- The seat that sets a lift-off pan carrier on the weighing pin of a balance.
- Pin: a steel cone with its point up, 15° from axis to flank. It is 5.8 mm across at the height where this piece should begin (take this as zero) and ends 6.8 mm higher, 2.2 mm across.
- Carrier: an aluminium plate 3.42 mm thick with a 6 mm hole; its underside lies at 5.27 mm. The pan rests on the plate's top, which must stay clear.
- The carrier must sit without play, and come off with a light pull.
- Load: 4 N down at most; 1.2 N at the pan's rim, 40 mm out.
- Below zero it may dip 1.6 mm into a plastic cup, 20 mm wide.
- A magnet works 60 mm away: no magnetic material. Spills may reach it.
- One per balance, 3,000 a year.

Brass is non-magnetic, resists spills and cuts cleanly, so the stem is turned from 9.525 mm bar with its outside left as it is. The shoulder round the spigot is then wide enough to hold the carrier square, and the stem stays well inside the 20 mm cup.

A conical bore matches the pin from 5.8 mm down to 2.5 mm across. There it becomes a straight hole through the top. The pin's point runs on into this hole, so only the flanks bear and the seat has no play. At 15° the cone is steeper than the friction angle of lubricated brass on steel, about 11°, and so it should let go when lifted; dry, that angle can exceed 15°. With a load at the rim the seat relies partly on that friction, so both grip and release are to be tested.

The spigot is 6.05 mm across for a press fit in the 6 mm hole. It is 3.22 mm long and ends 0.2 mm below the plate's top, clear of the pan. A small chamfer starts it in the hole.

The part in FreeCAD (millimetres):

```python
"""Pan stem."""

import math
import FreeCAD as App
import Part
from FreeCAD import Vector

SHEET = 0.61  # thickness of the pan's sheet
PAN_Z = 90.5
ARM_T = 3.42
STEM_Z, STEM_D, SPIGOT_D, CONE_D, CONE_ANGLE, VENT_D = 81.2, 9.525, 6, 5.8, 15, 2.5
TIGHT = 0.05
CARRIER_Z = PAN_Z - SHEET - ARM_T


def turned(points):
    corners = [Vector(u, 0, v) for u, v in points]
    face = Part.Face(Part.makePolygon(corners + corners[:1]))
    return face.revolve(Vector(0, 0, 0), Vector(0, 0, 1), 360)


CONE_SLOPE = math.tan(math.radians(CONE_ANGLE))
STEM_H, SPIGOT_H = CARRIER_Z - STEM_Z, ARM_T - 0.2

r, top, vent = (SPIGOT_D + TIGHT) / 2, STEM_H + SPIGOT_H, VENT_D / 2
stem = turned([
    (CONE_D / 2, 0),
    (STEM_D / 2, 0),
    (STEM_D / 2, STEM_H),
    (r, STEM_H),
    (r, top - 0.4),
    (r - 0.3, top),
    (vent, top),
    (vent, (CONE_D / 2 - vent) / CONE_SLOPE),
])

result = stem
Part.show(result)
```
